Under a servo motor's optical encoder we need a base that carries the detector board. Heights count from the floor of the aluminium bracket it stands on, which runs near 90 C; the board's chips should stay cooler.

The bracket has a 30 mm bore on the shaft's axis, with a bearing 1.5 below the floor, and three M2.5 screws on a 55 circle, from 30 degrees. The shaft's parts here need 21 mm clear. The board is 44.4 across, 0.8 thick, and its underside lies at 3. It has 1.6 mm holes at (-13, -13) and (14, 12), and a row of six pins at 1.27 pitch, centred at (0, -20.3), that stand 0.8 out below. A dust ring of 47.2 bore, 50 outside, also sits at 3 and must be centred. In assembly the detector is shifted slightly to suit the disc. 50,000 a year.

Heat and a steady height decide this one. PPS-GF40 conducts poorly and holds its size near 90 C, and one moulding can carry every locating feature.

The plate is 2 mm thick and stands on three feet, 1 mm high and 5.6 across, at the screws. Only about 54 mm² touches the hot bracket; air lies under the rest. The screws pass through the feet, so clamping does not bend the plate.

Underneath, a 29.7 mm ring enters the 30 mm bore. Its 0.15 of play a side lets the detector be centred under the disc before the screws are tightened. It ends 1.2 below the floor, 0.3 short of the bearing. On top, a rim of 47.0 centres the dust ring, and two 1.5 mm pegs place the board. A slot, 8.6 x 2, clears the pins, and the 23 mm bore clears the shaft's parts.

CAD program (OpenSCAD, mm):

```openscad
// Encoder base. Z counts from the motor's mounting face; the bracket's floor lies at ENCODER_Z.

$fn = 180;

CLEAR = 2.9;  // M2.5
LEAD_IN = 0.3;
ENCODER_Z = 97.5;
SHOULDER_D = 30;
ENCODER_PCD = 55;
ENCODER_ANGLE = 30;
EAR_D = 6.6;
FOOT_H = 1;
BASE_T = 2;
BASE_BORE = 23;
BASE_SPIGOT_H = 2.2;
DUST_RING_D = 50;
DUST_RING_BORE = 47.2;
BASE_TOP_Z = ENCODER_Z + FOOT_H + BASE_T;
PEG_D = 1.5;
BASE_PEGS = [[-13, -13], [14, 12]];
LINK = [0, -20.3];
LINK_PINS = 6;
LINK_PITCH = 1.27;
eps = 0.01;

function polar(radius, angle) = radius * [cos(angle), sin(angle)];

function pattern(pcd, count, angle) =
    [for (k = [0 : count - 1]) polar(pcd / 2, angle + 360 / count * k)];

STACK_SCREWS = pattern(ENCODER_PCD, 3, ENCODER_ANGLE);

module at(points) {
    for (p = points) translate(p) children();
}

module eared_ring(diameter, bore, ears, ear_d, hole_d) {
    difference() {
        offset(r = -2) offset(delta = 2) {
            circle(d = diameter);
            at(ears) circle(d = ear_d);
        }
        circle(d = bore);
        at(ears) circle(d = hole_d);
    }
}

module slot(length, width) {
    hull()
        for (side = [-1, 1])
            translate([side * (length - width) / 2, 0]) circle(d = width);
}

module spigot(r, bore_r, height) {
    rotate_extrude()
        polygon([
            [bore_r, -height],
            [r - LEAD_IN, -height],
            [r, -height + LEAD_IN],
            [r, eps],
            [bore_r, eps]
        ]);
}

under = BASE_TOP_Z - BASE_T;

difference() {
    union() {
        translate([0, 0, under])
            linear_extrude(BASE_T)
                eared_ring(DUST_RING_D, BASE_BORE, STACK_SCREWS, EAR_D, CLEAR);

        // three small feet pass little of the winding's heat
        translate([0, 0, under - FOOT_H])
            linear_extrude(FOOT_H + eps)
                at(STACK_SCREWS)
                    difference() {
                        circle(r = EAR_D / 2 - 0.5);
                        circle(d = CLEAR);
                    }

        // pilot, with play to centre the detector under the disc
        translate([0, 0, under])
            spigot(SHOULDER_D / 2 - 0.15, SHOULDER_D / 2 - 1.5, BASE_SPIGOT_H);

        // pilot of the dust ring, pegs of the detector board
        translate([0, 0, BASE_TOP_Z - eps])
            linear_extrude(1 + eps) {
                difference() {
                    circle(r = DUST_RING_BORE / 2 - 0.1);
                    circle(r = DUST_RING_BORE / 2 - 1.1);
                }
                at(BASE_PEGS) circle(d = PEG_D);
            }
    }

    // room for the link's pins
    translate([LINK[0], LINK[1], under - eps])
        linear_extrude(BASE_T + 2 * eps)
            slot(LINK_PINS * LINK_PITCH + 1, 2);
}
```
